Four legs hold up the grater, each splayed 5.3 degrees both ways, and they need tying together at about half height. Please design the tie for one side; all four sides have the same gap.

The legs are 32 × 32 × 3 steel angle with the corner outward. At 371 mm above the floor their outside faces are 194 mm from the stand's centreline. The edges of the two flanges that face each other are 324 mm apart there, and the gap widens by 0.186 mm for each millimetre downward. The outside must stay flush with the legs, as a folding bowl holder hangs in front.

Loads come from a 40 N push at the top of the machine, 942 mm up, and from knocks in transport. Expect juice and wiping. We need 6,000 a year.

A flat bar between the flange edges does this job and stays flush. I choose 40 × 3 mm S235: the 3 mm matches the legs' flanges, so the butt welds join equal thicknesses, and the 40 mm height gives each joint a long weld to resist racking.

Since the gap widens downward, the ends are sawn 5.3 degrees off square, in opposite directions. The bar is a trapezoid, about 319 mm along the top edge and 326 along the bottom. At mid-height it measures 322.7 mm, which leaves 0.5 mm at each end to drop it into the welding jig between legs of nominal size; the weld easily bridges that. Leaving 0.2 mm at each end of the 324 mm gap would be too little: the legs' lean brings each flange edge 0.14 mm further in, so only 0.06 mm would remain. Rolled angle of this size may also be 1 mm over on each flange, more than the 0.5 mm allows for, so the saw stop follows the legs: before the bars are cut, lay legs from the batch in the jig, measure the narrowest gap at mid-height and set the stop 1 mm under it.

There are no holes or bends. Two saw cuts make the piece, and the same bar fits all four sides, which matters at 6,000 a year. It is painted after welding.

The model, in OpenSCAD:

```openscad
// Rail, drawn flat: the origin is the bar's middle, 371 mm above the floor; y runs up the slope of the legs, z out of the stand.

$fn = 96;

HEIGHT = 850;
TOP = 305;
ANGLE = 32;
SPLAY = 5.3;
RAIL_W = 40;
RAIL_T = 3;
RAIL_Z = 371;
LEAN = 0.14;  // the legs' lean brings each flange edge this much further in
WELD_GAP = 0.5;  // at each end, for legs of nominal size; the saw stop is set 1 mm under the batch's narrowest gap
SLOPE = tan(SPLAY);

// From the middle of the stand to the outside of its legs.
function half_width(z) = TOP / 2 + (HEIGHT - ANGLE - z) * SLOPE;

RAIL_L = 2 * (half_width(RAIL_Z) - ANGLE - LEAN - WELD_GAP);

bottom = RAIL_L + RAIL_W * SLOPE;
top = RAIL_L - RAIL_W * SLOPE;

module rail() {
    linear_extrude(height = RAIL_T, center = true)
        polygon([
            [-bottom / 2, -RAIL_W / 2],
            [bottom / 2, -RAIL_W / 2],
            [top / 2, RAIL_W / 2],
            [-top / 2, RAIL_W / 2],
        ]);
}

rail();
```
